- This is the drive-side half of a mecanum wheel hub on a toy car. Datum: wheel centre, z outward along the axle; the car's side wall is at z -17.
- Drive: a 7 mm hexagon, 8 long, tip at z 1.2, growing to 7.17 across flats at its foot; behind it a round shank of 8.2. It brings 0.08 N m. A 2.3 mm screw into its tip clamps both halves.
- Outer half: hub face at z 2.3, rim at z 0 near radius 18.5, and four posts, tips 4.2 across at z 2, on radius 13.4, the first 22.5° clockwise from a roller, seen from outside. They take 2 x 8 mm tapping screws.
- Rollers: eight, 15 thick in the middle and 12 at the ends, every 45°, axes 27.5 from the axle at 45° to it, inner ends leaning anticlockwise seen from outside. Journals 4.4 across, shoulders 13.35 and tips 17.2 from the roller's middle. One may press with 50 N.
- Lamp light from the car should pass through. The lamp, 3 across, stands out of the car's wall 13 from the axle; its tip reaches z -14.3.
- Plain two-part mould; 200,000 a year.

Torque enters here, so the hexagon socket comes first. It is 7.2 mm across flats at its floor and 7.8 mm deep, so the wheel slips on by hand and drives over all but 0.2 mm of the hexagon's length. A floor 1.1 mm thick lies between the hexagon's tip and the outer half, and the central screw clamps it there.

Four towers rise to the posts. Each has a pocket 1.2 mm deep that locates its post, a 1.1 mm seat for the screw head, and a well open toward the car. The screws are then hidden, and 6.9 mm of each bites into the post.

Translucent ABS passes the lamp's light. The roller seats are 4.7 mm wide and open along the axle, so the tool needs no slides; in assembly the journals drop into them. Lobes round the seats, a skirt 1.3 mm thick along the axle (0.9 mm square to its 45° faces) and a 1.1 mm drum carry a roller's 50 N to the hub. The outermost ring stops at z -15.5, which leaves 1.5 mm to the car's wall. Within it the plate is sunk to z -11.5, 2.8 mm clear of the lamp's tip.

CAD program (build123d, mm):

```python
"""Inner plate B. The origin is the wheel's centre, but z points toward the car, against the brief's datum."""

import math
from functools import cache
from build123d import *

WHEEL_D = 70
TUB_WALL = 1.2
DRAFT, RIB_DRAFT = 1.5, 0.6  # degrees
CLEAR_D = 2.6
WELL_D = 5.2
BOSS_D = 5
SPIGOT = 1.2  # depth to which a boss enters its tower
ROLLERS, ROLLER_ANGLE = 8, 45
ROLLER_D = 15
ROLLER_CIRCLE = (WHEEL_D - ROLLER_D) / 2
JOURNAL_D, JOURNAL_END = 4.4, 17.2
THRUST, SEAT_PLAY, SEAT_LEAD = 13.6, 0.3, 0.4  # thrust face, along the roller from its middle
LOBE_D, LOBE_TIP_D, LOBE_END = 8.8, 7, 18.6  # each lobe is filled out under its slant so that it draws
HUB_WALL, SKIRT_T = 1.1, 1.3
RING_R, RING_W, RING_Z = 19.4, 2.1, 15.5
DRUM_R, DISH_R, DISH_Z, SPOKE_Z = 19, 15.6, 11.5, 13.2
SKIRT_RING = [(17.2, 0, 12.7), (17, 6), (16.4, 7)]
SKIRT_RIM = [(27.3, 0, 11.3), (27, 5.3), (27.5, 14.7)]
SKIRT_BEYOND = [(48, 0, 11.3), (48, 5.3), (46, 17)]
POSTS, POST_R, POST_D, POST_Z = 4, 13.4, 4.4, 2
POST_SCREW_D = 2
POST_WELL_D = 4.2
POST_SEAT = 1.1
HEX_AF, HEX_L, HEX_END = 7, 8, 1.2  # 7 mm wheel hexagon
ADAPTER_D = 8
RUNNING = 0.2


def slope(degrees):
    return math.tan(math.radians(degrees))


def inset(points, by):
    """A polygon with its sides moved inward: by one distance, or by one for each side."""
    sides = list(zip(points, points[1:] + points[:1]))
    turn = math.copysign(1, sum(a[0] * b[1] - b[0] * a[1] for a, b in sides))
    normals = [(turn * (a[1] - b[1]) / math.dist(a, b), turn * (b[0] - a[0]) / math.dist(a, b)) for a, b in sides]
    by = by if isinstance(by, list) else [by] * len(points)
    moved = []
    for k, (x, y) in enumerate(points):
        (ax, ay), (bx, by_), a, b = normals[k - 1], normals[k], by[k - 1], by[k]
        det = ax * by_ - ay * bx
        moved.append((x + (a * by_ - b * ay) / det, y + (ax * b - bx * a) / det) if abs(det) > 1e-6 else (x + a * ax, y + a * ay))
    return moved


def contour(points, blend=0.0, smooth=()):
    """A closed wire through points in space. It curves through those listed in smooth; the other corners are blended."""
    points = [Vector(p) for p in points]
    corners = [k for k in range(len(points)) if k not in smooth]
    runs = [(points + points)[a:b + 1] for a, b in zip(corners, corners[1:] + [corners[0] + len(points)])]
    sides = [Edge.make_line(*run) if len(run) == 2 else Edge.make_spline(run) for run in runs]
    if not blend:
        return Wire(sides)
    sides = [side.trim(cut := min(blend / side.length, 0.4), 1 - cut) for side in sides]
    bends = [Edge.make_bezier(a @ 1, run[-1], b @ 0) for a, b, run in zip(sides, sides[1:] + sides[:1], runs)]
    return Wire([edge for pair in zip(sides, bends) for edge in pair])


def prism(plan, z0, z1, draft=DRAFT, blend=0.0, wall=0.0, past=0.0):
    """The plan at z0, drawn up or down to z1 and narrowing by the draft. wall moves its sides in, past starts it before z0."""
    bowed = [k for k, (x, _) in enumerate(plan) if x == 0]
    ends = [(z0 - math.copysign(past, z1 - z0), wall - past * slope(draft)), (z1, wall + abs(z1 - z0) * slope(draft))]
    return Solid.make_loft([contour([(x, y, z) for x, y in inset(plan, by)], blend, bowed) for z, by in ends], ruled=True)


def peg(x, y, d, z0, z1, draft=RIB_DRAFT):
    """A round boss or core pin, d across at z0, narrowing toward z1."""
    plane = Plane((x, y, z0), x_dir=(1, 0, 0), z_dir=(0, 0, z1 - z0))
    length = abs(z1 - z0)
    return Solid.make_cone(d / 2, d / 2 - length * slope(draft), length, plane) if draft else Solid.make_cylinder(d / 2, length, plane)


def tower(x, y, foot, seat, well=WELL_D, boss=BOSS_D, clear=CLEAR_D, wall=TUB_WALL):
    """A screw well that rises from foot and locates a boss standing on seat: the tower, and its three bores."""
    head = seat - wall
    outer = peg(x, y, well + 2 * wall + 2 * (head - foot) * slope(RIB_DRAFT), foot + wall / 2, seat + SPIGOT)
    bores = [peg(x, y, well + 2 * (head - foot + 1) * slope(RIB_DRAFT), foot - 1, head), peg(x, y, clear, head - 1, seat + 1, 0),
             peg(x, y, boss + RUNNING, seat, seat + 2 * SPIGOT, -8)]
    return outer, bores


def roller_plane(hand=1):
    """The first roller's frame in the hub: z along the roller toward its seat in this plate."""
    lean = math.radians(ROLLER_ANGLE)
    return Plane((ROLLER_CIRCLE, 0, 0), x_dir=(1, 0, 0), z_dir=(0, hand * math.sin(lean), math.cos(lean)))


def under_skirt(rim, dz=0.0):
    """The faceted solid under the skirt, out to the last of the given rings of corners, raised by dz."""
    def ring(corners):
        thrust = THRUST / math.cos(math.radians(ROLLER_ANGLE))
        return [Vector(c[0], c[1], dz + (c[2] if len(c) > 2 else thrust - c[1])).rotate(Axis.Z, 360 * k / ROLLERS) for k in range(ROLLERS)
                for c in corners]
    rings = [ring(corners) for corners in (SKIRT_RING, *rim)]
    foot = [Vector(p.X, p.Y, -20 + dz) for p in rings[-1]]
    facets = [foot, *([(0, 0, DISH_Z + dz), a, b] for a, b in zip(rings[0], rings[0][1:] + rings[0][:1]))]
    for k in range(len(foot)):
        for inner, outer in zip(rings, rings[1:]):
            facets += [[inner[k - 1], outer[k - 1], outer[k]], [inner[k - 1], outer[k], inner[k]]]
        facets.append([rings[-1][k - 1], foot[k - 1], foot[k], rings[-1][k]])
    return Solid(Shell([Face(contour(points)) for points in facets])).fix()


def skirt_room(dz=0.0):
    """All that lies under the skirt and its lobes."""
    return under_skirt([[(c[0] + 0.4, *c[1:]) for c in SKIRT_RIM], SKIRT_BEYOND], dz)


def roller_seat(grow=0.0):
    """The journal's seat, flared at its mouth, and open along the axle so that it draws from the mould."""
    def slot(s, flare=0.0):
        length = max(1.04 * (end - s), 0.05)
        r = (JOURNAL_D + SEAT_PLAY) / 2 + grow + flare + length * slope(RIB_DRAFT)
        return Wire([Edge.make_three_point_arc((r, 0, s), (0, -r, s), (-r, 0, s)), Edge.make_line((-r, 0, s), (-r, length, s)),
                     Edge.make_three_point_arc((-r, length, s), (0, length + r, s), (r, length, s)), Edge.make_line((r, length, s), (r, 0, s))])
    end = JOURNAL_END + SEAT_PLAY + grow
    return roller_plane() * Solid.make_loft([slot(THRUST - 0.6, 1.5 * SEAT_LEAD), slot(THRUST + 1.5 * SEAT_LEAD), slot(end)], ruled=True)


def round_hub(shapes):
    return [shape.rotate(Axis.Z, 360 * k / ROLLERS) for k in range(ROLLERS) for shape in shapes]


@cache
def hub_plate():
    """What both plates share: drum, ring, dish, and the skirt with its eight roller seats."""
    start = THRUST - 0.5
    sweep = (LOBE_END - start) / 2 + 0.1
    lobe = Solid.make_loft([Wire.make_ellipse(LOBE_D / 2, LOBE_D / 2 + sweep - 0.3, Plane((0, sweep - 0.3, start))),
                            Wire.make_ellipse(LOBE_TIP_D / 2 - 0.01, LOBE_TIP_D / 2, Plane.XY.offset(LOBE_END))], ruled=True)
    lobe = lobe.fillet(1.2, lobe.faces().sort_by(Axis.Z)[-1].edges())
    rib = Solid.make_loft([contour([(r, -0.7, 4), (r, 0.7, 4), (r, 0.5, top), (r, -0.5, top)])
                           for r, top in ((RING_R - 1, RING_Z - 0.3), (ROLLER_CIRCLE, SPOKE_Z))], ruled=True).rotate(Axis.Z, 22.5)
    lean = RING_Z * slope(RIB_DRAFT)
    with BuildPart() as plate:
        add(under_skirt([SKIRT_RIM], SKIRT_T))
        add(round_hub([roller_plane() * lobe, rib]))
        add(skirt_room(), mode=Mode.SUBTRACT)
        add(round_hub([roller_seat()]), mode=Mode.SUBTRACT)
        Cylinder(DRUM_R - HUB_WALL / 2, 60, mode=Mode.SUBTRACT)
        with BuildSketch(Plane.XZ):
            inner, ring = DRUM_R - HUB_WALL, RING_R - RING_W
            Polygon((0, DISH_Z - HUB_WALL), (DISH_R + 0.6, DISH_Z - HUB_WALL), (inner - lean, SPOKE_Z - HUB_WALL), (inner, 0), (DRUM_R - lean, 0),
                    (DRUM_R, SPOKE_Z - 0.3), (RING_R, SPOKE_Z), (RING_R, RING_Z - 0.4),
                    (RING_R - 0.4, RING_Z), (ring + 0.4, RING_Z), (ring, RING_Z - 0.4), (ring - 0.2, SPOKE_Z), (DISH_R, SPOKE_Z),
                    (DISH_R - 0.4, DISH_Z), (0, DISH_Z), align=None)
        revolve(axis=Axis.Z)
    return plate.part


def post_places():
    return [(POST_R * math.cos(a), POST_R * math.sin(a)) for a in (math.radians(22.5 + 360 * k / POSTS) for k in range(POSTS))]


def hexagon(across):
    return [(across / math.sqrt(3) * math.cos(a), across / math.sqrt(3) * math.sin(a)) for a in (math.radians(60 * k) for k in range(6))]


def inner_plate_wells():
    """Screw towers of the inner plate, which lies turned over about x: a list of the towers, and one of all their bores."""
    flip = lambda shape: shape.rotate(Axis.X, 180)
    towers = [tower(x, y, -DISH_Z, POST_Z, POST_WELL_D, POST_D - 0.2, POST_SCREW_D + 0.3, POST_SEAT) for x, y in post_places()]
    mouths = [peg(x, -y, POST_WELL_D + 0.3, DISH_Z, RING_Z, -3) for x, y in post_places()]
    return [flip(outer) for outer, _ in towers], [flip(bore) for _, bores in towers for bore in bores] + mouths


def hex_socket():
    return [prism(hexagon(HEX_AF + RUNNING), -HEX_END, HEX_L - HEX_END, -RIB_DRAFT), peg(0, 0, ADAPTER_D + 0.6, HEX_L - HEX_END - 0.2, RING_Z, -2),
            peg(0, 0, CLEAR_D, -5, 0, 0)]


@cache
def inner_plate():
    towers, bores = inner_plate_wells()
    with BuildPart() as plate:
        add(hub_plate())
        add([*towers, peg(0, 0, ADAPTER_D + 3.2, DISH_Z - 0.5, -HEX_END - HUB_WALL, 1.5)])
        add(bores + hex_socket(), mode=Mode.SUBTRACT)
    return plate.part


plate = inner_plate()

with BuildPart() as mirrored:
    add(plate.mirror(Plane.XZ))

result = mirrored.part
```
